A mouse turns a small wheel with its forepaws. The wheel sits on an encoder, and the encoder must hang beside a hand-set lifting stage. Design the piece that joins the two.

The datum is the centre of the stage's upright 25 x 25 mm table, seen from the wheel. The table has M2 threads at ±10, ±10 mm. The encoder's axis is 31.5 mm to the left and 10 mm up, square to the table. Its mounting face lies in the plane of the table's face, with the 20 mm body behind. It has a centring boss 8 mm in diameter and 1.5 mm high, and M2 threads 7 mm to the left and right of its axis.

In front, a 12 mm hub turns on the shaft, with its back 5.5 mm from that plane. Paws load the wheel with up to 2 N, 16.5 mm in front of the plane. Urine drips here. 30 a year.

Table and encoder share one plane, so a flat plate joins them without a bend or a step. I cut it by laser from 3 mm 6061 aluminium and drill the holes in a jig.

The space in front sets the thickness. Plate and M2 cap heads take 3 + 2 = 5 mm, which leaves 0.5 mm to the turning hub.

A 26 mm square pad covers the table. A neck about 19 mm wide leads to a rounded end, 22 mm across, behind which the 20 mm encoder sits. The 2 N load acts 16.5 mm in front and gives 33 N·mm. On the neck that is 33 / (19 x 3² / 6) = 1.2 MPa, which is very little for aluminium.

The 8 mm hole is reamed, because the boss places the axis. The six screw holes are 2.4 mm and only clamp. The plate is anodised against urine, with the reamed hole masked to keep its size.

The part in CadQuery (millimetres):

```python
"""Encoder plate."""

import cadquery as cq

SIDES = (-1, 1)
CLEARANCE = {2: 2.4, 2.5: 2.9, 3: 3.4, 4: 4.5}  # ISO 273 medium
LEAD_IN = 0.3

DECK = 60
STAGE = 25
STAGE_TABLE_HOLES = [(x, y) for x in (-10, 10) for y in (-10, 10)]
STAGE_SET = {"spout y": 0, "spout x": -4, "spout z": -4, "wheel height": 4}
ANGLE_STAGE_Z = 21.5
WHEEL_STAGE, RISER_T = (125, 31.5), 5
WHEEL_Z = DECK + 40.5
ENCODER_D = 20
ENCODER_BOSS = (8, 1.5)
ENCODER_PCD = 14
ENCODER_PLATE_T = 3


def plate(corners, thickness, r=0):
    """A flat plate through corners (x, y), or (x, y, radius) where the radius isn't r."""
    part = cq.Workplane("XY").polyline([c[:2] for c in corners]).close().extrude(thickness)
    for corner in corners:
        if radius := corner[2] if len(corner) > 2 else r:
            middle = (*corner[:2], thickness / 2)
            part = part.edges("|Z").edges(cq.selectors.NearestToPointSelector(middle)).fillet(radius)
    return part


WHEEL_TABLE_Z = DECK + RISER_T + ANGLE_STAGE_Z + STAGE_SET["wheel height"]
ENCODER_AT = (-WHEEL_STAGE[1], WHEEL_Z - WHEEL_TABLE_Z)  # from the middle of the wheel's lift table
ENCODER_SCREWS = [(ENCODER_AT[0] + s * ENCODER_PCD / 2, ENCODER_AT[1]) for s in SIDES]

(x, y), half, r = ENCODER_AT, STAGE / 2 + 0.5, ENCODER_D / 2 + 1

result = (
    plate([(-half, -half), (half, -half), (half, half), (-half, half, 3), (x + r, y + r, 3), (x - r, y + r, r - 1), (x - r, y - r, r - 1), (x + r / 2, y - r, 3)], ENCODER_PLATE_T, 1)
    .faces(">Z")
    .workplane(origin=(0, 0, 0))
    .pushPoints(STAGE_TABLE_HOLES + ENCODER_SCREWS)
    .hole(CLEARANCE[2])
    # the encoder's boss enters from below
    .faces("<Z")
    .workplane(origin=(x, y, 0))
    .cskHole(ENCODER_BOSS[0], ENCODER_BOSS[0] + 2 * LEAD_IN, 90)
)
```
